Please design the underside and bow of a tracked robot's hull. x runs forward from the robot's middle, z up from the ground.

It closes two upright aluminium walls, each 10 mm thick, with outer faces 212 mm from the centre line. Their edges run from x -418, z 78 to 301, 78, then to 419, 169, then straight up. A tail panel closes the rear at x -418. Sensor leads cross the bow from z 310 upward, and water from the nose must stay out below them. The nose cover begins at x 423.

A 100 W braking resistor lies inside on the sloping part, centred at x 386, z 144, with M4 threads 56 mm apart along the slope and 50 across. It needs cooling.

Nothing may hang below z 65. The robot, 145 kg, will sometimes ground on it. Cross bars lie 4 mm above the flat part at x -410, -40 and 240. Water that gets in has to leave, also on slopes. 40 a year.

One folded sheet closes floor, slope and bow without a seam, so water finds no joint there. I laser-cut it from 3 mm 5052-H32, which folds without cracking, and powder-coat it. Two bends of 38 and 52 degrees follow the walls' edges. Its underside is at z 75.

It is 424 mm wide, flush with the walls. Eight M5 screws a side go into the walls' edges, over a bead of sealant that keeps water out of the joint. The bow rises to z 300, so the leads pass over the rim and the nose's water stays outside.

The resistor is screwed flat to the sheet over a thin film of sealant, and the aluminium carries its heat to the outside air. Its four 4.5 mm holes are the only others in the slope.

Four 12 mm holes take drain valves. They lie at x -390 and 285, near the ends of the flat part, and 190 mm to either side of the centre line, so one is low on any climb, descent or side slope. With holes on the centre line only, water would stand 35 mm deep at the lower wall on a side slope of 10 degrees before it reached one; here about 2 mm stays in.

I haven't worked out the sheet against a sharp stone in mid-span. Near the cross bars it can give 4 mm before they support it; elsewhere it may dent.

The part in CadQuery (millimetres):

```python
"""Belly."""

import math
import cadquery as cq

SIDES = (-1, 1)  # right, left
BEND = 3  # inside radius on the brake
CLEAR = {3: 3.4, 4: 4.5, 5: 5.5, 6: 6.6, 8: 9, 10: 11}
HULL_HALF = 212
WALL_T = 10
BELLY_T = 3
WALL_MID = HULL_HALF - WALL_T / 2
DRAINS, DRAIN_HOLE = ((-390, -190), (-390, 190), (285, -190), (285, 190)), 12  # close to the walls, for side slopes
TAIL_X, KEEL_Z, KEEL_END, BOW_X, BOW_Z, BOW_TOP = -418, 78, 301, 419, 169, 300  # the walls' edges; last, the sheet's upper rim
KEEL_SCREWS_X = (-380, -160, 60, 270)
BOW_SCREWS = (0.17, 0.55, 0.88)
BOW_SCREW_Z = 190
RESISTOR_AT, RESISTOR_HOLES = 0.72, (56, 50)  # along the bow's slope; hole spacing


def bearing_of(point):
    return math.degrees(math.atan2(point[1], point[0]))


def bends(*points):
    """The edges across the sheet at these (x, z) corners."""
    first, second = (cq.selectors.NearestToPointSelector((x, 0, z)) for x, z in points)
    return first + second


BOW_ANGLE = bearing_of((BOW_X - KEEL_END, BOW_Z - KEEL_Z))
BOW_LENGTH = math.hypot(BOW_X - KEEL_END, BOW_Z - KEEL_Z)

# Planes on the sheet's inner faces, looking in
KEEL_PLANE = cq.Workplane("XY", origin=(0, 0, KEEL_Z))
BOW_PLANE = cq.Workplane(
    cq.Plane(
        origin=(KEEL_END, 0, KEEL_Z),
        xDir=(BOW_X - KEEL_END, 0, BOW_Z - KEEL_Z),
        normal=(KEEL_Z - BOW_Z, 0, BOW_X - KEEL_END),
    )
)
FRONT_PLANE = cq.Workplane(cq.Plane(origin=(BOW_X, 0, 0), xDir=(0, -1, 0), normal=(-1, 0, 0)))

keel, bow = (BELLY_T * math.tan(math.radians(a / 2)) for a in (BOW_ANGLE, 90 - BOW_ANGLE))
profile = [(TAIL_X, KEEL_Z - BELLY_T), (KEEL_END + keel, KEEL_Z - BELLY_T), (BOW_X + BELLY_T, BOW_Z - bow), (BOW_X + BELLY_T, BOW_TOP)]
inner = [(TAIL_X, KEEL_Z), (KEEL_END, KEEL_Z), (BOW_X, BOW_Z), (BOW_X, BOW_TOP)]

# The bent sheet
belly = (
    cq.Workplane("XZ")
    .polyline(profile + inner[::-1])
    .close()
    .extrude(HULL_HALF, both=True)
    .edges(bends(*inner[1:3]))
    .fillet(BEND)
    .edges(bends(*profile[1:3]))
    .fillet(BEND + BELLY_T)
)

# Screws into the walls' edges
belly = (
    belly.copyWorkplane(KEEL_PLANE)
    .pushPoints([(x, side * WALL_MID) for side in SIDES for x in KEEL_SCREWS_X])
    .hole(CLEAR[5], 2 * BELLY_T)
    .copyWorkplane(BOW_PLANE)
    .pushPoints([(part * BOW_LENGTH, side * WALL_MID) for side in SIDES for part in BOW_SCREWS])
    .hole(CLEAR[5], 2 * BELLY_T)
    .copyWorkplane(FRONT_PLANE)
    .pushPoints([(side * WALL_MID, BOW_SCREW_Z) for side in SIDES])
    .hole(CLEAR[5], 2 * BELLY_T)
)

# Resistor
belly = (
    belly.copyWorkplane(BOW_PLANE)
    .center(RESISTOR_AT * BOW_LENGTH, 0)
    .rarray(*RESISTOR_HOLES, 2, 2)
    .hole(CLEAR[4], 2 * BELLY_T)
)

# Drains
belly = belly.copyWorkplane(KEEL_PLANE).pushPoints(DRAINS).hole(DRAIN_HOLE, 2 * BELLY_T)

result = belly
```
